The upper body of a lidded cargo trailer is made in two halves that meet on its centre plane, and this left half carries the emergency stop and the lid's hand release on the nose. In mm, it rises from a flange at z = 420, below a belt 466 wide and 697 long at z = 429, to a lid opening 366 wide and 490 long at z = 589; a hollow seal needs an upright rim 26 inside that opening, and fingers must get under the lid at the tail. The stop's cup, 49.8 across, sits 35 left of centre and 52 above the belt, an 18 mm knob sits 90 left at the same height, a lamp lens fills the tail's foot, the lid's hinges put in up to 6 Nm by a bonded block, and 200 are needed a year for outdoor use.

This is a big, light, painted skin, so I vacuum form it in 3 mm ABS. The body tucks in again below the belt, which would hold a one-piece ring on its mould. The half draws off sideways, with a slight peak at nose and tail as its draft.

At the top the skin turns inward as a shelf that rises 5 mm, then stands up as a rim to z = 602. Rain that gets past the lid's edge meets the rim and runs back out, and the seal sits on the rim. At the tail the outer edge dips 19 mm as a finger scoop. It fades out round the corner, where the skin turns away; on the flat of the tail its rising end would lock the half against the sideways draw.

The lens notch is routed at the tail's foot. The two nose holes, 50 and 18.25 mm, are drilled square to the sloping skin, so the cup's brim and the knob's gasket bear evenly. The larger hole stays about 10 mm clear of the joint.

The part in CadQuery (millimetres):

```python
"""Left upper shell."""

import math
import cadquery as cq

WALL = 3
GLUE = 0.15  # bond lines
SEAM = 0.18  # straps carry the half shells; a trimmed gap of up to 1.5 is filled and sanded before painting, and is drawn as the hairline that stays
PEAK = 0.06  # the plans come to a slight peak at both ends, which is the draft of the half shells
GAP_PLAN, GAP_Z = (6, 172, 492, 183, 3.5, 2.5), 589
LID_TOP_Z = 620
LIP_INSET = 26
LIP_Z = 602.4
SCOOP_DEPTH, SCOOP_ANGLES = 19, (26, 50)  # it fades out round the corners to leave the tool
BELT_PLAN, BELT_Z = (-92, 160, 601, 233, 3.4, 2.6), 429
WAIST_Z, WAIST_INSET = 417, 7
LENS_TOP, LENS_ANGLES = 0.2, (13, 24.5)  # its top as a fraction of the flank; half its span at top and foot
FLANGE_T = 3
CUP_D = 50


def ring(plan, z, inset=0):
    """A closed line round the body, as a function of the angle from the tail."""
    tail, widest, nose, half, tail_n, nose_n = plan

    def point(angle):
        s, c = math.sin(math.radians(angle)), math.cos(math.radians(angle))
        n, reach = (tail_n, widest - tail) if c > 0 else (nose_n, nose - widest)
        r = (abs(s) ** n + abs(c) ** n) ** (-1 / n)
        x = (half - inset) * r * s
        return cq.Vector(x, widest - (reach - inset - PEAK * (math.hypot(x, 6) - 42)) * r * c, z)

    return point


def loop(line):
    """The ring as a closed spline, with its seam on the left flank."""
    return cq.Edge.makeSpline([line(a) for a in range(-90, 270, 5)], periodic=True, parameters=list(range(73)))


def bezier(span, u):
    return span[0] * (1 - u) ** 2 + span[1] * (2 * u * (1 - u)) + span[2] * (u * u)


SECTIONS = {}  # the upright sections worked out so far


def spans(rows, angle):
    """The upright section at one angle: crowned flanks from ring to ring, and the rounds between them."""
    if (rows, angle) in SECTIONS:
        return SECTIONS[rows, angle]
    out = []
    for (low, ease, crown), (high, next_ease, _) in zip(rows, rows[1:]):
        a, b = low(angle), high(angle)
        length, middle = (b - a).Length, (a + b) * 0.5
        if crown:
            middle = middle + (high(angle + 1) - high(angle - 1)).cross(b - a).normalized() * (length**2 / 4 / crown)
        p, q = ease / length, 1 - next_ease / length
        start, half, end = (bezier((a, middle, b), u) for u in (p, (p + q) / 2, q))
        if out:
            out.append((out[-1][2], a, start))
        out.append((start, half * 2 - (start + end) * 0.5, end))
    SECTIONS[rows, angle] = out
    return out


def on_skin(rows, angle, band, u, depth=0):
    """The point that lies depth under the skin, at the fraction u of one band."""
    before, here, after = (spans(rows, angle + d)[band] for d in (-0.5, 0, 0.5))
    normal = (bezier(after, u) - bezier(before, u)).cross(bezier(here, u + 0.01) - bezier(here, u - 0.01))
    return bezier(here, u) - normal.normalized() * depth


def skin(rows, depth=0):
    """The solid inside a skin. Rows run upward: (ring, ease of its crease, crown radius of the flank above it)."""
    count = 4 * (2 * len(rows) - 3)

    def point(k, angle):
        band = min(k, count - 1) // 4
        p = on_skin(rows, angle, band, k / 4 - band, depth)
        if k in (0, count):  # the end rings stay flat
            p = cq.Vector(p.x, p.y, on_skin(rows, 90, band, k / 4 - band, depth).z)
        return p

    wires = [cq.Wire.assembleEdges([loop(lambda angle: point(k, angle))]) for k in range(count + 1)]
    bands = []
    for k in range(0, count, 4):
        loft = cq.Solid.makeLoft(wires[k:k + 5])
        bands += [face for face in loft.Faces() if len(face.Edges()) > 1]  # the caps have a single edge
    ends = [cq.Face.makeFromWires(wires[0]), cq.Face.makeFromWires(wires[-1])]
    solid = cq.Solid.makeSolid(cq.Shell.makeShell([ends[0], *bands, ends[1]])).fix()
    return cq.Workplane(obj=solid)


def scooped_edge(angle):
    """The upper shell's top edge, which dips at the tail to let fingers under the lid."""
    full, gone = SCOOP_ANGLES
    u = min(max((gone - abs(angle)) / (gone - full), 0), 1)
    top, foot = ring(GAP_PLAN, GAP_Z)(angle), ring(BELT_PLAN, BELT_Z)(angle)
    return top + (foot - top) * (SCOOP_DEPTH / (GAP_Z - BELT_Z) * u * u * (3 - 2 * u))


UPPER = ((ring(BELT_PLAN, BELT_Z - 18, 2 * WAIST_INSET), 0, 0), (ring(BELT_PLAN, BELT_Z), 6, 1500), (scooped_edge, 5, 0),
         (ring(GAP_PLAN, GAP_Z + 5, LIP_INSET), 5, 0), (ring(GAP_PLAN, LID_TOP_Z - 5, LIP_INSET), 0, 0))


def zone(x, y, z):
    """A block from three (low, high) pairs."""
    return cq.Workplane(origin=(x[0], y[0], z[0])).box(x[1] - x[0], y[1] - y[0], z[1] - z[0], centered=False)


def lens_window():
    """The upper shell's notch for the lens, cut from above."""
    top, foot = LENS_ANGLES
    brow = [(p.x, p.y) for p in (on_skin(UPPER, top * k / 4, 2, LENS_TOP) for k in range(-4, 5))]
    tip = on_skin(UPPER, foot, 1, 0.5)
    x, y = brow[-1]
    end_x, end_y = x + (tip.x - x) * 1.4, y + (tip.y - y) * 1.4
    return (
        cq.Workplane()
        .spline(brow)
        .lineTo(end_x, end_y)
        .lineTo(end_x, -120)
        .lineTo(-end_x, -120)
        .lineTo(-end_x, end_y)
        .close()
        .extrude(500)
    )


LONG = (-200, 700)
RIGHT = (SEAM / 2, 300)

STOP_BUTTON, RELEASE_KNOB = ((on_skin(*at), on_skin(*at) - on_skin(*at, 1)) for at in ((UPPER, -171, 2, 0.3), (UPPER, -157, 2, 0.3)))


def make_right_upper_shell():
    return (
        skin(UPPER)
        .intersect(zone(RIGHT, LONG, (WAIST_Z + FLANGE_T + GLUE, LIP_Z)))
        .cut(skin(UPPER, WALL))
        .cut(lens_window())
    )


def panel_hole(hit, d):
    return cq.Workplane(cq.Plane(hit[0] + hit[1] * 2, normal=hit[1] * -1)).circle(d / 2).extrude(10)


result = (
    make_right_upper_shell()
    .mirror("YZ")
    .cut(panel_hole(STOP_BUTTON, CUP_D))
    .cut(panel_hole(RELEASE_KNOB, 18.25))
)
```
